The fork swings on the robot's bend axis, ±125°, and carries the tool's turn drive. Origin at the wrist centre, x toward the tool, y along the bend axis, in mm.

- Plain side: bearing 50 × 65 × 7, at y −67 to −60, on the wrist housing's stub.
- Driven side: a separate cheek joins at y 89 with M8 screws at x 97 and 123, z ±22, and 6 mm dowels at x 92 and 126.
- Turn reducer: seat at x 143, body Ø86 × 19, twelve M5 on a 98 mm circle.
- Counter shaft along y at x 95: two bearings 17 × 35 × 10 from y −42 to −62, seal 25 × 33 × 4 inside them. Its mitre gears run in grease.
- Dry 15 mm belt with its pulleys, between x 0 and x 95, at y −90 to −71, with an idler at x 47.5, z 18.
- Housing inside the fork: cap to x 61, a Ø140 drum round the bend axis from y 32 to 77, and a Ø82 neck along −x.
- Belt cover: a 6 mm plate at y −99, on six M5 screws.
- Case for the coil of the head's cables: four lugs on the turn drive's Ø112 nose, each on a radial M5 screw at x 131, 30° to either side of +z and −z.

Load: 50 kg, 293 mm from the bend axis. 150 a year.

Bearing seats, a gear room and a belt room in one stiff, light body point to a casting. I choose A356-T6, sand cast round an angled core that forms the gear room and the counter shaft's way.

It is a one-sided fork. The belt case lies on the minus side and a bridge at x 73 to 139 crosses to the cheek's face. With the driven side open, the fork slides over the housing's stub from one side before the cheek closes it. At 125° of bend the bridge still clears the Ø82 neck by about 15 mm.

The belt room is milled 29 mm deep and open outward, so pulleys and belt go in under a cover. The counter shaft's seal keeps grease out of it. The nose is Ø112 round the reducer's seat. Cast faces have 1.5° of draft, and mostly 3 to 5 mm of stock where they are machined.

The grease port beside the cheek lies at y 54. The cheek's screw hole at x 97, z 22 is drilled to y 63.25, and would break 0.4 mm deep into the Ø16 spot face of a port at y 56. At y 54 that face ends at y 62, which leaves just over 1 mm of metal between them.

CAD program (FreeCAD, mm):

```python
"""Wrist fork."""

import math

import FreeCAD as App
import Part
from FreeCAD import Vector

DRAFT = 1.5
SLOPE = math.tan(math.radians(DRAFT))
STOCK = 4  # on cast faces that are machined
LEAD = 0.8  # lead-in chamfer
PITCH = {3: 0.5, 4: 0.7, 5: 0.8, 6: 1, 8: 1.25, 10: 1.5, 12: 1.75, 16: 2, 20: 2.5}
TAP_DRILL = {3: 2.5, 4: 3.3, 5: 4.2, 6: 5, 8: 6.8, 10: 8.5, 12: 10.2, 16: 14, 20: 17.5}
WAYS = {"+x": (1, 0, 0), "+y": (0, 1, 0), "-y": (0, -1, 0), "+z": (0, 0, 1)}


def facing(way, x=0, y=0, z=0):
    """The placement at (x, y, z) that looks that way. Its first axis is x (y where it looks along x)."""
    z_dir = Vector(*WAYS[way])
    x_dir = Vector(0, 1, 0) if way[1] == "x" else Vector(1, 0, 0)
    return App.Placement(Vector(x, y, z), App.Rotation(x_dir, z_dir.cross(x_dir), z_dir, "ZXY"))


def shifted(plane, x=0, y=0, z=0):
    """The placement moved along its own axes."""
    return plane * App.Placement(Vector(x, y, z), App.Rotation())


def polar(radius, angle):
    return radius * math.cos(math.radians(angle)), radius * math.sin(math.radians(angle))


def ring(circle, count, start=0):
    return tuple(polar(circle / 2, start + 360 * k / count) for k in range(count))


def corners(w, h):
    return (w / 2, h / 2), (-w / 2, h / 2), (-w / 2, -h / 2), (w / 2, -h / 2)


def tangents(circles):
    """The straights of a band laid anticlockwise round the circles (x, y, r)."""
    for (x0, y0, r0), (x1, y1, r1) in zip(circles, [*circles[1:], circles[0]]):
        out = math.atan2(y1 - y0, x1 - x0) - math.acos((r0 - r1) / math.hypot(x1 - x0, y1 - y0))
        yield (x0 + r0 * math.cos(out), y0 + r0 * math.sin(out)), (x1 + r1 * math.cos(out), y1 + r1 * math.sin(out))


def band(plane, circles, low, high):
    """The solid that such a band encloses, between two heights over the plane."""
    straights = list(tangents(circles))
    edges = []
    for (a, b), (c, _), (x, y, r) in zip(straights, straights[1:] + straights[:1], circles[1:] + circles[:1]):
        start = math.atan2(b[1] - y, b[0] - x)
        sweep = (math.atan2(c[1] - y, c[0] - x) - start) % (2 * math.pi)
        middle = Vector(x + r * math.cos(start + sweep / 2), y + r * math.sin(start + sweep / 2), low)
        a, b, c = (Vector(p[0], p[1], low) for p in (a, b, c))
        edges += [Part.LineSegment(a, b).toShape(), Part.Arc(b, middle, c).toShape()]
    solid = Part.Face(Part.Wire(edges)).extrude(Vector(0, 0, high - low))
    return solid.transformed(plane.toMatrix())


def outline(points):
    """A polygon's face."""
    return Part.Face(Part.makePolygon([*points, points[0]]))


def turned(profile, plane):
    """Revolves the (radius, height) profile about the plane's normal."""
    solid = outline([Vector(r, 0, h) for r, h in profile]).revolve(Vector(0, 0, 0), Vector(0, 0, 1), 360)
    return solid.transformed(plane.toMatrix())


def drafted(low, high, r):
    """The section of a piece with the parting at z = 0: its two end faces slope away from there."""
    lean = SLOPE * r
    return [(low, 0), (low + lean, -r), (high - lean, -r), (high, 0), (high - lean, r), (low + lean, r)]


def holes(plane, points, d, depth, kind, through=False, over=0, tip=140):
    """Drilled to depth. kind: "tap" (d is the thread), "ream" or "flat" (a counterbore). over: metal above the plane; tip: the drill's angle."""
    blind_tap = kind == "tap" and not through
    r, core = d / 2, TAP_DRILL[d] / 2 if blind_tap else d / 2
    drilled = depth + (3 * PITCH[d] if blind_tap else 0)
    point = 0 if through or kind == "flat" else core / math.tan(math.radians(tip / 2))
    side = [(r, over), (r, -depth)] + [(core, -depth), (core, -drilled)] * (core < r)
    profile = [(0, over), *side, (0, -drilled - point)]
    return [turned(profile, shifted(plane, x, y)) for x, y in points]


def tapped(plane, points, m, length, grip):
    """Blind threads for a pattern of screws. plane: the joint face, looking toward the heads; grip: from there to the heads."""
    return holes(plane, points, m, math.ceil(length - grip + 2 * PITCH[m]), "tap")


def seat(plane, d, depth, over=0, fit=False):
    """A round recess. fit: H7, with a lead-in."""
    r = d / 2
    mouth = [(r + LEAD, 0), (r, -LEAD)] if fit else [(r, over)]
    return [turned([*mouth, (r, -depth), (0, -depth), (0, over)], plane)]


def pocket(plane, circles, depth):
    """A recess or window within a band round circles."""
    return [band(plane, circles, -depth, 0)]


def flat(plane, w, h, over):
    """An open face, w by h, from which the stock over it is milled."""
    return [Part.makeBox(w, h, over, Vector(-w / 2, -h / 2, 0)).transformed(plane.toMatrix())]


def groove(plane, d, width):
    """For a circlip, in a bore."""
    return [Part.makeCylinder(d / 2, width, Vector(0, 0, -width)).transformed(plane.toMatrix())]


def zero_hole(way, x, y, z):
    """Each joint has one in both its links. At the axis's zero they stand side by side and take a two-pin gauge, by which the encoder is set"""
    return holes(facing(way, x, y, z), ((0, 0),), 5, 7, "ream")


BEND_REDUCER_FACE = 25  # of the output above the seat
TURN_REDUCER_FLANGE = 9
TURN_REDUCER_BODY = 86
TURN_REDUCER_DEPTH = 19  # of the body below the seat
TURN_REDUCER_CASE_SCREWS = (98, 12, 5, 20)  # circle, count, thread, length
IDLER_D = 32
IDLER_THROW = 1.5
IDLER_H = 24
B6003 = (17, 35, 10)
B6810 = (50, 65, 7)
BEVEL_SEAL = (25, 33, 4)
BEND_SEAT_Y = 66
CROSS_BEARING_Y, BOSS_END = -42, -67  # the counter shaft's bearings begin; the housing's stub ends
BORE_CLIP = (37, 32, 1.5)  # DIN 472 35 x 1.5: groove, free edge, thickness


def bevel_shaft_seats(x, mouth, clear_to):
    """For a bevel shaft, from -y: the way for its gear, in which its seal sits, its two bearings' seat and their circlip's groove."""
    plane, pair = facing("-y", x, mouth), CROSS_BEARING_Y - 2 * B6003[2]
    return (
        seat(plane, BEVEL_SEAL[1], clear_to - mouth, fit=True),
        seat(plane, B6003[1], CROSS_BEARING_Y - mouth, fit=True),
        groove(facing("-y", x, pair - 1.6), BORE_CLIP[0], 1.6),
    )


COUNTER_X = 95  # the counter shaft
IDLER = (COUNTER_X / 2, 18.15, IDLER_D / 2)  # it draws a belt of 295 tight; its throw takes up 1 of length each way
CASE_INNER, CASE_FLOOR, CASE_OUTER, BELT_COVER_T = -58, -70, -99, 6
TURN_SEAT_X, TURN_HOUSING_R, BRIDGE_END = 143, 56, BEND_SEAT_Y + BEND_REDUCER_FACE - 2
TURN_SEAT = facing("+x", TURN_SEAT_X)
BELT_CASE_FACE, CHEEK_FACE = facing("-y", y=CASE_OUTER), facing("+y", y=BRIDGE_END)
BELT_CASE = ((-30, 26, 34), (-36, 0, 30), (-30, -26, 34), (55, -34, 30), (118, -20, 20), (122, 0, 18), (118, 20, 20), (55, 34, 30))
BRIDGE = ((COUNTER_X, 0, 21.5), (108, -26, 14), (124, -26, 14), (126, 0, 13), (124, 26, 14), (108, 26, 14))
BELT_COVER_SCREWS = ((-44, 36), (-44, -36), (50, -50), (124, -26), (124, 26), (50, 50))
IDLER_AT = facing("-y", IDLER[0], CASE_FLOOR, IDLER[1])
CHEEK_SCREWS = tuple((110 + a, b) for a, b in corners(26, 44))
CHEEK_PINS = ((92, 0), (126, 0))
FORK_PORTS_AT = facing("+z", COUNTER_X, 0, 25)
FORK_PORTS = ((0, 54), (0, -30))  # the first one's spot face ends short of a cheek screw's hole
CASE_SCREWS = [App.Placement(Vector(0, 0, 0), App.Rotation(Vector(1, 0, 0), angle)) * facing("+z", 131, 0, TURN_HOUSING_R) for angle in (-30, 30, 150, 210)]  # of the coil's case


def fork_blank():
    # the belt case
    case = band(facing("-y"), BELT_CASE, 0, 120)
    section = drafted(CASE_OUTER - 5, CASE_INNER + 1.5, 70)
    case = case.common(outline([Vector(-80, y, z) for y, z in section]).extrude(Vector(230, 0, 0)))

    # the bridge
    bridge = band(facing("-y"), BRIDGE, -100, 100)
    section = drafted(CASE_FLOOR, BRIDGE_END + STOCK, 70)
    bridge = bridge.common(outline([Vector(60, y, z) for y, z in section]).extrude(Vector(90, 0, 0)))

    housing = turned([(0, 96), (28, 96), (TURN_HOUSING_R - 3, 110), (TURN_HOUSING_R, 116), (TURN_HOUSING_R, TURN_SEAT_X + STOCK), (0, TURN_SEAT_X + STOCK)], facing("+x"))
    r = TURN_HOUSING_R + 1
    section = drafted(96, TURN_SEAT_X + STOCK, r)
    housing = housing.common(outline([Vector(x, -r, z) for x, z in section]).extrude(Vector(0, 2 * r, 0)))

    return case.fuse(bridge).fuse(housing).removeSplitter()


def fork_cores():
    return (
        [turned([(0, COUNTER_X), (13, COUNTER_X), (15, 125), (36, 127), (39, 130), (40, TURN_SEAT_X + 45), (0, TURN_SEAT_X + 45)], facing("+x"))],
        [turned([(0, CASE_OUTER - 40), (13.5, CASE_OUTER - 40), (13.5, 60), (9, 65), (0, 65)], facing("+y", COUNTER_X))],
    )


circle, count, thread, length = TURN_REDUCER_CASE_SCREWS
FORK_CUTS = (
    flat(shifted(BELT_CASE_FACE, 38), 216, 136, 5),
    pocket(BELT_CASE_FACE, ((0, 0, 36), (COUNTER_X, 0, 27), (IDLER[0], IDLER[1], IDLER[2] + 4)), CASE_FLOOR - CASE_OUTER),
    tapped(IDLER_AT, ((IDLER_THROW, 0),), 5, 30, IDLER_H),
    seat(facing("-y", y=CASE_FLOOR), 58, 14),
    *bevel_shaft_seats(COUNTER_X, CASE_FLOOR, 0),
    tapped(BELT_CASE_FACE, BELT_COVER_SCREWS, 5, 16, BELT_COVER_T),
    flat(shifted(CHEEK_FACE, 106), 76, 86, STOCK),
    tapped(CHEEK_FACE, CHEEK_SCREWS, 8, 30, 11),
    holes(CHEEK_FACE, CHEEK_PINS, 6, 20 / 2, "ream"),
    seat(facing("+y", y=CASE_INNER), 76, 0, over=2),
    seat(facing("+y", y=CASE_INNER), B6810[1], CASE_INNER - BOSS_END, fit=True),
    seat(TURN_SEAT, 2 * TURN_HOUSING_R + 2, 0, over=5),
    seat(TURN_SEAT, TURN_REDUCER_BODY, TURN_REDUCER_DEPTH + 1, fit=True),
    seat(shifted(TURN_SEAT, z=-TURN_REDUCER_DEPTH - 1), 36, TURN_SEAT_X - TURN_REDUCER_DEPTH - 1 - COUNTER_X),
    tapped(TURN_SEAT, ring(circle, count, 180 / count), thread, length, TURN_REDUCER_FLANGE),
    holes(FORK_PORTS_AT, FORK_PORTS, 16, 0, "flat", over=16),
    holes(FORK_PORTS_AT, FORK_PORTS, 8, 13, "tap", through=True),
    zero_hole("+z", TURN_SEAT_X - 8, 0, TURN_HOUSING_R),
)
FORK_JIG_HOLES = tuple(tapped(plane, ((0, 0),), 5, 10, 4) for plane in CASE_SCREWS)

part = fork_blank()
for feature in fork_cores() + FORK_CUTS + FORK_JIG_HOLES:
    for tool in feature:
        part = part.cut(tool)
    part = part.removeSplitter()

result = part
Part.show(result)
```
